At each lower corner of a low cart, a thin plastic cover needs something solid behind it that holds it and takes knocks from trolleys. Measured from the cart's centre, the cover's inner wall at this height lies 433 mm out sideways and 648 mm lengthways, with a corner radius of about 56 mm, and it is drawn down by M5 screws from below at (440, 420), (634, 325) and (612, 248), onto a face 153.35 mm above the floor, with at least 1 mm of adjustment each way. The cover's edges turn in at its two seams, 390 mm lengthways along the side and 226 mm sideways along the end. The frame offers a side web with its face at 364 mm and a slot for a 14 mm tab at 412, and an end wall with its face at 579 mm; between them a rocking wheel carrier reaches out to 377 mm. Yearly need: 1600.

A flat plate on edge to the blow is the stiffest simple answer, so I cut an L-shaped bar from 6.35 mm S235 and weld it level to web and end wall. One tab in the side web sets its place.

The outer edge follows the cover 6 mm inside the nominal skin, at 431 and 646 mm. That leaves about 2 mm to the plastic: the cover flexes a little in a knock, then the steel takes it.

Inside, the edge runs at 384 mm, 7 mm clear of the wheel carrier, which can rise to the bar's level. The two ends are cut at 45° so that the cover's turned-in edges can pass during fitting.

Screw holes are 7.5 mm for M5, so the cover can shift 1.25 mm each way until its seams are even. The shape is symmetrical through its thickness, and turning it over serves the two mirrored corners.

The part in OpenSCAD (millimetres):

```openscad
// Skirt bar. Backs a lower corner cover
//
// x runs lengthways and y sideways from the cart's centre; z = 0 is the middle
// of the plate's thickness, 150.175 mm above the floor.

$fn = 128;

WEB_T = 6.35;
HALF_L = 652;
HALF_W = 437;
CORNER_R = 60;
STEP = 26;
SEAM_X = 390;
SEAM_Y = 226;
FACE_X = HALF_L - STEP;
FACE_Y = HALF_W - STEP;
HATCH_DEPTH = 47;
WALL_X = FACE_X - HATCH_DEPTH;
WALL_Y = FACE_Y - HATCH_DEPTH;
TAB = 5;
SHORT_TAB = 14;
SKIRT_TAB_X = 412;
FLOAT_HOLE = 7.5;  // lets a corner cover be set to its seams
LOWER_BOSSES = [[440, 420], [634, 325], [612, 248]];

// Points of a quarter arc about c, from angle a to angle b.
function arc(c, r, a, b) =
    let (n = $fn / 4)
    [for (i = [0:n]) let (t = a + (b - a) * i / n) c + r * [cos(t), sin(t)]];

module outline() {
    polygon(concat(
        [[SEAM_X + 4, WALL_Y], [430, WALL_Y]],
        arc([430 + 5, 384 - 5], 5, 180, 90),
        arc([WALL_X - 10, 384 - 10], 10, 90, 0),
        [[WALL_X, SEAM_Y + 6],
         [FACE_X - 10, SEAM_Y + 6],
         [HALF_L - 6, SEAM_Y + STEP + 10]],
        arc([HALF_L - CORNER_R, HALF_W - CORNER_R], CORNER_R - 6, 0, 90),
        [[SEAM_X + STEP + 10, HALF_W - 6],
         [SEAM_X + 4, FACE_Y - 12]]
    ));
}

// Round holes.
module holes(d, points) {
    for (p = points)
        translate(p) circle(d = d);
}

// Locating tabs, each centred on an edge.
module tabs(length, width, points) {
    for (p = points)
        translate(p) square([length, width], center = true);
}

module bar() {
    linear_extrude(height = WEB_T, center = true)
        difference() {
            union() {
                outline();
                tabs(SHORT_TAB, 2 * TAB, [[SKIRT_TAB_X, WALL_Y]]);
            }
            holes(FLOAT_HOLE, LOWER_BOSSES);
        }
}

bar();
```
